Each finger of an artificial hand is pulled shut through one short link, which must also be the piece that breaks in an overload. It joins a 2 mm pin in the drive's nut to a 2.5 mm pin in the finger, 7 mm away. The nut's slot is 2.2 mm wide and 2.4 mm deep below its pin. At the finger's pin there is room for a radius of 2.6 mm. A stalled grip pulls with up to 175 N, many times a day. The rated static load pulls with about 405 N and must leave no set. The gearhead behind the nut is rated at 1.2 kN, and the link must part well before that. Both ends turn on their pins. Four per hand make 600 a year.

The link needs a predictable breaking load between 405 N and 1.2 kN. Half-hard C260 brass yields near 350 MPa and parts near 420 MPa, and it runs well on steel pins. A neck of 1 x 2 mm carries 405 / 2 = 203 MPa at the rated load and should part at about 840 N.

The eyes have radii of 2.1 and 2.4 mm, which leaves about 1.1 mm of wall round each hole. Together the two walls have over twice the neck's section, so the neck goes first. Fillets of 2 mm run from the eyes into the neck and leave almost no straight part, which keeps the stress step small.

The profile is milled, since an error of 0.1 mm in the neck moves the breaking load by a tenth. The holes are reamed 0.03 mm over their pins. Samples need a break test and a cycle test.

CAD program (CadQuery, mm):

```python
"""Fuse link."""

import cadquery as cq

RUN = 0.03  # reamed over a dowel that turns
DRIVE_PIN = 2.5
PIN_D = 2
FUSE_LENGTH, FUSE_THICK, FUSE_EYES = 7, 2, (2.1, 2.4)
FUSE_WAIST = 1
FUSE_BLEND = 2

link = cq.Workplane("XY").rect(FUSE_LENGTH, FUSE_WAIST).extrude(FUSE_THICK).translate((FUSE_LENGTH / 2, 0, 0))
for x, radius in zip((0, FUSE_LENGTH), FUSE_EYES):
    link = link.union(cq.Workplane("XY", origin=(x, 0, 0)).circle(radius).extrude(FUSE_THICK))

link = (
    link.edges("|Z")
    .filter(lambda e: abs(abs(e.Center().y) - FUSE_WAIST / 2) < 0.01)
    .fillet(FUSE_BLEND)
)

for x, d in zip((0, FUSE_LENGTH), (PIN_D + RUN, DRIVE_PIN + RUN)):
    link = link.cut(cq.Workplane("XY", origin=(x, 0, 0)).circle(d / 2).extrude(FUSE_THICK))

result = link
```
